Three lift screws, Tr30x6, raise the table of a warehouse robot. This part stands on each bronze nut and carries the table's plate, 73.9 mm above the nut's flange. The flange has twelve 6.6 mm holes on a 58 mm circle, and a pilot of 44 mm rises 9 mm from it. The plate, 10 mm thick, has a 44 mm bore and four M6 countersunk screws on a 58 mm circle. The screw stands inside, with a stop spring of 40 mm diameter on its end, and the part travels 60 mm past it. A fixed tube of 75 mm bore surrounds the part. Each nut's height must be trimmed in steps of 0.25 mm, and the thread greased without dismantling. An emergency stop pushes with 18 kN or pulls with 8 kN. 1,500 a year.

Everything is round and coaxial, so I turn it from 6061 aluminium tube. The bore must pass the 40 mm spring, and 41.5 mm does. The waist is 50 mm outside, which leaves 4.25 mm of wall: 18 kN over 611 mm² is 29 MPa, so steel would only add weight.

A 72 mm flange at each end, 12 mm thick, holds the M6 threads and clears the outer tube by 1.5 mm a side. The lower end is bored to 44 mm for the nut's pilot, and a 3 mm spigot on top centres the plate.

The trim comes from the hole count. Eight threads below against the nut's twelve holes bring four into line every 15°, and 15° of a 6 mm lead is 0.25 mm. Above, four threads are enough.

The space over the nut serves as a grease pot, filled through an M6 nipple hole in the waist, 20 mm from the foot.

CAD program (CadQuery, mm):

```python
"""Nut cup. Carries the lifting plate on a nut. Its bore above the nut is the thread's grease pot, filled with the lift 45 mm up."""

import cadquery as cq

BASE_Z = 31
BASE_T = 4
FLOOR_Z = BASE_Z + BASE_T
OVERTRAVEL = 2
LIFT_BASE_T, RECESS = 25, 2
LIFT_TOP = FLOOR_Z + LIFT_BASE_T
LIFT_Z = LIFT_TOP - RECESS  # the lift screws are drawn from this height
THRUST_HIGH = 11
GEAR_Z = LIFT_Z + THRUST_HIGH
PLATE_Z = 183
LOWER_SPRING = (70, 35.5, 3, 5.1)
GEAR_HUB = 15
NUT_BOSS = 8
NUT_FLANGE = 10
NUT_LONG = 27
NUT_Z = GEAR_Z + GEAR_HUB + LOWER_SPRING[3] + OVERTRAVEL
SPIGOT_D = 44
SPIGOT_HIGH = 3
NUT_SHOULDER, FLANGE_D, CUP_WAIST, CUP_BORE = NUT_BOSS + NUT_FLANGE, 72, 50, 41.5
CUP_HIGH, NUT_BOLT_CIRCLE, CUP_SEAT = PLATE_Z - NUT_Z - NUT_SHOULDER, 58, NUT_LONG - NUT_SHOULDER + 1
CUP_TOP = CUP_HIGH + SPIGOT_HIGH
FLANGE_T = 12
LEAD = 0.6  # lead-in chamfer on each free edge
NIPPLE_Z = CUP_SEAT + 10

low, high = FLANGE_T, CUP_HIGH - FLANGE_T
spigot = SPIGOT_D - 0.05

# Points (diameter, z), up the outside and down the bore
profile = [
    (FLANGE_D - 2 * LEAD, 0),
    (FLANGE_D, LEAD),
    (FLANGE_D, low),
    (CUP_WAIST, low),
    (CUP_WAIST, high),
    (FLANGE_D, high),
    (FLANGE_D, CUP_HIGH - LEAD),
    (FLANGE_D - 2 * LEAD, CUP_HIGH),
    (spigot, CUP_HIGH),
    (spigot, CUP_TOP - LEAD),
    (spigot - 2 * LEAD, CUP_TOP),
    (CUP_BORE, CUP_TOP),
    (CUP_BORE, CUP_SEAT + LEAD),
    (CUP_BORE + 2 * LEAD, CUP_SEAT),
    (SPIGOT_D, CUP_SEAT),
    (SPIGOT_D, LEAD),
    (SPIGOT_D + 2 * LEAD, 0),
]
cup = (
    cq.Workplane("XZ")
    .polyline([(d / 2, z) for d, z in profile])
    .close()
    .revolve(360, (0, 0, 0), (0, 1, 0))
)

# four holes meet every 15 degrees, which trims a nut by 0.25 mm
cup_vernier = (
    cq.Workplane("XY")
    .polarArray(NUT_BOLT_CIRCLE / 2, 40, 360, 8)
    .circle(6 / 2)
    .extrude(low)
)
nut_holes = (
    cq.Workplane("XY", origin=(0, 0, high))
    .polarArray(NUT_BOLT_CIRCLE / 2, 40, 360, 4)
    .circle(6 / 2)
    .extrude(FLANGE_T)
)
nipple_hole = (
    cq.Workplane("XZ", origin=(0, CUP_WAIST / 2, NIPPLE_Z))
    .circle(6 / 2)
    .extrude(10)
)

result = cup.cut(cup_vernier).cut(nut_holes).cut(nipple_hole)
```
